On top of each bag cabinet of a cart sits a frame that joins the cabinet's walls, the top deck, a push handle, a lid and the bag; 6,000 are needed a year. From the centre of its underside, 50 mm thick walls stand below both ends (y = ±237.5) with tapered tenons 46 mm thick and 36 mm long at x = ±182, one of each pair 51.7 mm wide at its root and the other 49.6 mm, and cross screws at z = 21; the 75 mm deep top deck bolts on at y = +237.5 (M8, x = ±131, z = 25) and the handle at y = -237.5 (M8, x = ±131, z = 40), pulling up to 940 N a bolt, all with 40 mm square washers. The lid turns on M6 screws about y = 212.5, z = 92 at x = ±236.5, and its 124 mm wide lifting edge ends at y = -185.5; the 456 x 314 mm bag, centred on y = 21.5, has eight 12 mm eyelets at z = 35, 119 mm either side of centre on its long sides and 118 mm on its short ones, and loose door pins at x = ±252.5, y = 202.5 must not climb out.

So many neighbours meet here that one injection moulding in polypropylene is the simplest answer: a ring of channel section, open below, with 3 mm walls.

The bag opening is 466 x 324 mm, 5 mm clear of the bag, or 4 mm at its seam and just under 3 mm where two eyelets face the pads on the hinge rail. Its lip reaches down to z = 34, where eight hooks hold the eyelets. A 3 mm barb on each keeps the eyelet from slipping off, yet it lifts free by hand.

The rail at the handle end is 97 mm wide. It has room for a finger well 180 x 45 mm and 30 mm deep, which leaves 34 mm in front of the lid's edge. A full-depth rib stands beside each washer; at the handle end it runs on to the bag opening's wall.

The lid turns on two hollow lugs, cored from below to avoid thick lumps. A short rib above each door pin keeps it down. Slides form the lug and bolt holes.

The part in FreeCAD (millimetres):

```python
"""Collar."""

import FreeCAD as App
import Part
from FreeCAD import Vector
from math import radians, sin, tan

WIDTH = 525
CABINET = 475
DECK = 75
FRAME_T = 50
WALL = 3
DRAFT = 0.5
SLOPE = tan(radians(DRAFT))
STRIP = 1
MARK = 0.6
SEAT_X = 131
PAD_W = 44
TENON_X = 182
TENON_W = 52
SCREW_AT = 21
SLOT_W = 7
SLOT_H = 5.2
SOCKET_T = FRAME_T + 4
BOLT_Z = 25
HANDLE_BOLT_Z = 40
BOLT_HOLE = 9
PLATE = 40
PLATE_RIB = (PLATE + WALL + 1) / 2
BLOCK_W = 20
PIVOT_IN = 35
PIVOT_X = (WIDTH - BLOCK_W) / 2
HINGE_RAIL, END_RAIL, MOUTH_W, MOUTH_R, LIP_Z, BEAD, BEAD_END = 54, 97, 466, 24, 34, 8, 190
MOUTH_L, MOUTH_Y = CABINET - HINGE_RAIL - END_RAIL, (END_RAIL - HINGE_RAIL) / 2
WELL_W, WELL_L, WELL_IN, WELL_DEPTH, SLOT = 180, 45, 18, 30, (24, 3, 1)
RAIL_PITCH, RAIL_Z, RAIL_HOLE, RAIL_PAD, RAIL_PAD_T = 80, 55, 9, 30, 1.2
HOOK = 6
HOOK_BARB = 3
HOOK_X = 119
HOOK_Y = 118
BAG_GAP = 5
LID_IN = 25
LID_UP = 17
LUG_X, LUG_W, LUG_R, LID_HOLE = 236.5, 24, 10, 6.3
SIDES = (-1, 1)
X_AXIS, Z_AXIS = Vector(1, 0, 0), Vector(0, 0, 1)


def polygon(corners, radii, z=0):
    """A closed wire through (x, y), counter-clockwise, each corner with its own radius."""
    points = [Vector(x, y, z) for x, y in corners]
    spans = []
    for before, p, after, r in zip(points[-1:] + points[:-1], points, points[1:] + points[:1], radii):
        if r:
            u, v = (before - p).normalize(), (after - p).normalize()
            half = u.getAngle(v) / 2
            middle = p + (u + v).normalize() * (r / sin(half) - r)
            spans.append([p + u * (r / tan(half)), middle, p + v * (r / tan(half))])
        else:
            spans.append([p])
    edges = []
    for span, following in zip(spans, spans[1:] + spans[:1]):
        if len(span) == 3:
            edges.append(Part.Arc(*span).toShape())
        edges.append(Part.LineSegment(span[-1], following[0]).toShape())
    return Part.Wire(edges)


def rect(w, l, r=0, inset=0, z=0):
    x, y = w / 2 - inset, l / 2 - inset
    return polygon([(x, -y), (x, y), (-x, y), (-x, -y)], [max(r - inset, 0)] * 4, z)


def outline(corners, r):
    """A polygon through (x, y), counter-clockwise, its top corners rounded."""
    top = max(y for x, y in corners)
    return polygon(corners, [r if y == top else 0 for x, y in corners])


def both_sides(half):
    return half + [(-x, y) for x, y in reversed(half)]


def grid(x, y):
    return [(i * x, j * y) for i in SIDES for j in SIDES]


def place(solid, at):
    return [solid.translated(Vector(*p)) for p in at]


def pad(size, z0, z1, at=((0, 0),), draft=DRAFT):
    """Rectangles (w, l, r) from z0 to z1, narrowing by the draft, at each place."""
    inset = abs(z1 - z0) * tan(radians(draft))
    solid = Part.makeLoft([rect(*size, z=z0), rect(*size, inset=inset, z=z1)], True, True)
    return place(solid, at)


def upright(wire, y, run):
    """Stands a wire up in the XZ plane and extrudes it along y, centred on y."""
    face = Part.Face(wire).rotated(Vector(), X_AXIS, 90)
    return face.translated(Vector(0, y + run / 2, 0)).extrude(Vector(0, -run, 0))


def strip(half, y, run):
    """A length of the deck's drafted section, centred on y."""
    return upright(outline(both_sides([(half, 0), (half - DECK * SLOPE, DECK)]), 2), y, run)


def end_holes(wire, x, z, near, far, end):
    """A pair of cutters at one end (-1 or 1), from near to far inside its face."""
    cutter = upright(wire, end * (CABINET - near - far) / 2, far - near)
    return place(cutter, [(-x, 0, z), (x, 0, z)])


def mouth(grow=0):
    return MOUTH_W + 2 * grow, MOUTH_L + 2 * grow, MOUTH_R + grow


MOUTH = [(0, MOUTH_Y)]
LUGS = [(s * LUG_X, CABINET / 2 - LID_IN, DECK) for s in SIDES]
WELL = [(0, WELL_IN + (WELL_L - CABINET) / 2)]


def lug(t):
    """A lid lug standing on z = 0, t inside its outer faces."""
    r = LUG_R - t
    side = outline(both_sides([(r + 0.5, -t), (r, LID_UP + r)]), r - 0.1)
    block = pad((LUG_W - 2 * t, 3 * LUG_R), -t, LID_UP + LUG_R)[0]
    return block.common(upright(side, 0, 2 * LUG_W).rotated(Vector(), Z_AXIS, 90))


roof, flare = DECK - WALL, (DECK + 2 - LIP_Z) * SLOPE

# A deck's shell, open below, with raised strips on its sides
body = strip(
    WIDTH / 2 - STRIP, (END_RAIL + 8 - FRAME_T) / 2, CABINET - FRAME_T - END_RAIL - 8
).fuse(
    [
        strip(WIDTH / 2, (CABINET - FRAME_T) / 2, FRAME_T),
        strip(WIDTH / 2, (END_RAIL + 8 - CABINET) / 2, END_RAIL + 8),
    ]
)
end_edges = [
    e
    for e in body.Edges
    if abs(abs(e.CenterOfMass.y) - CABINET / 2) < 0.001 and e.CenterOfMass.z > 0.001
]
body = (
    body.makeFillet(1.5, end_edges)
    .cut(pad((WIDTH - 2 * (STRIP + WALL), CABINET - 2 * WALL, 2), 0, roof))
    .fuse(pad(mouth(WALL + flare), roof, LIP_Z, MOUTH))
)

# four tapered sockets for the frames' tenons
body = body.fuse(
    pad(
        (TENON_W + 2 * WALL + 1, SOCKET_T - WALL + 1),
        roof,
        0,
        grid(TENON_X, CABINET / 2 - (SOCKET_T + WALL) / 2 + 0.5),
    )
).cut(
    pad(
        (TENON_W, FRAME_T - WALL + 0.2),
        0,
        roof,
        grid(TENON_X, CABINET / 2 - (FRAME_T + WALL + 0.8) / 2),
    )
)

# ribs that keep the upper door pins in
body = body.fuse(pad((14, WALL), roof, 0, [(s * PIVOT_X, CABINET / 2 - PIVOT_IN) for s in SIDES]))

# each plate washer lies between a full-depth rib and a socket's wall
bolt_hole = Part.Wire(Part.makeCircle(BOLT_HOLE / 2))
for end, z in [(1, BOLT_Z), (-1, HANDLE_BOLT_Z)]:
    ribs = [(s * (SEAT_X - PLATE_RIB), end * ((CABINET - SOCKET_T) / 2 - 1)) for s in SIDES]
    body = body.fuse(pad((WALL, SOCKET_T), roof, 0, ribs)).cut(
        end_holes(bolt_hole, SEAT_X, z, 0, 2 * WALL, end)
    )

# ties the handle's bolts to the mouth
ties = [(s * (SEAT_X - PLATE_RIB), (END_RAIL - CABINET) / 2) for s in SIDES]
body = body.fuse(pad((WALL + 0.5, END_RAIL - WALL), roof, 0, ties))

bead = pad(mouth(BEAD), DECK, DECK + 1.5, MOUTH, 0)[0].cut(
    Part.makeBox(2 * BEAD_END, CABINET, 1.5, Vector(-BEAD_END, -CABINET / 2, DECK))
)
marks = [(s * SEAT_X, y) for s in SIDES for y in (CABINET / 2 - LID_IN, (LUG_W - CABINET) / 2 + 2)]
body = (
    body.fuse(bead.Solids)
    .cut(pad(mouth(flare), DECK + 2, LIP_Z, MOUTH))
    .fuse(pad((WELL_W + 2 * WALL, WELL_L + 2 * WALL, 6), roof, roof - WELL_DEPTH, WELL, 3))
    .cut(pad((WELL_W, WELL_L, 3), DECK, DECK - WELL_DEPTH, WELL, 3))
    .fuse(pad((PAD_W, LUG_W, 2), DECK, DECK + MARK, marks, 5))
)

# Lid lugs, cored from below
body = (
    body.fuse(place(lug(0), LUGS))
    .cut(place(lug(WALL), LUGS))
    .cut(
        Part.makeCylinder(
            LID_HOLE / 2, WIDTH, Vector(-WIDTH / 2, CABINET / 2 - LID_IN, DECK + LID_UP), X_AXIS
        )
    )
)

# Bag hooks
throat, tip = BAG_GAP + 4, HOOK + HOOK_BARB
hook = upright(
    outline([(-1, 0), (throat + 3, 0), (throat + 2.7, tip), (throat + 0.3, tip), (throat, HOOK), (-1, HOOK)], 1),
    0,
    HOOK,
).rotated(Vector(), Z_AXIS, -90)
hooks = []
for turn, along, reach in [(0, HOOK_X, MOUTH_L), (90, HOOK_Y, MOUTH_W), (180, HOOK_X, MOUTH_L), (270, HOOK_Y, MOUTH_W)]:
    for s in SIDES:
        hooks.append(
            hook.translated(Vector(s * along, reach / 2, LIP_Z))
            .rotated(Vector(), Z_AXIS, turn)
            .translated(Vector(0, MOUTH_Y, 0))
        )
body = body.fuse(hooks)

# Padded holes and slots through the hinge rail, for clip-on fittings
rail_pads = [(i * RAIL_PITCH / 2, CABINET / 2 - HINGE_RAIL) for i in (-3, -1, 1, 3)]
rail_holes = [
    Part.makeCylinder(RAIL_HOLE / 2, HINGE_RAIL + 2, Vector(x, CABINET / 2, RAIL_Z), Vector(0, -1, 0))
    for x, y in rail_pads
]
rail_slot = upright(rect(*SLOT), (CABINET - HINGE_RAIL - 1) / 2, HINGE_RAIL + 1)
body = (
    body.fuse(pad((RAIL_PAD, 2 * RAIL_PAD_T), LIP_Z, RAIL_Z + RAIL_HOLE + 2, rail_pads))
    .cut(rail_holes)
    .cut(place(rail_slot, [(i * RAIL_PITCH, 0, RAIL_Z + 7) for i in (-1, 0, 1)]))
)

# screw slots in the sockets' inner walls; their core pins come through the end wall
screw_slot = rect(SLOT_W, SLOT_H, SLOT_H / 2 - 0.1)
for end in SIDES:
    body = body.cut(end_holes(bolt_hole, TENON_X, SCREW_AT, 0, 2 * WALL, end)).cut(
        end_holes(screw_slot, TENON_X, SCREW_AT, FRAME_T - 1, SOCKET_T + 2, end)
    )

result = body.removeSplitter()
Part.show(result)
```
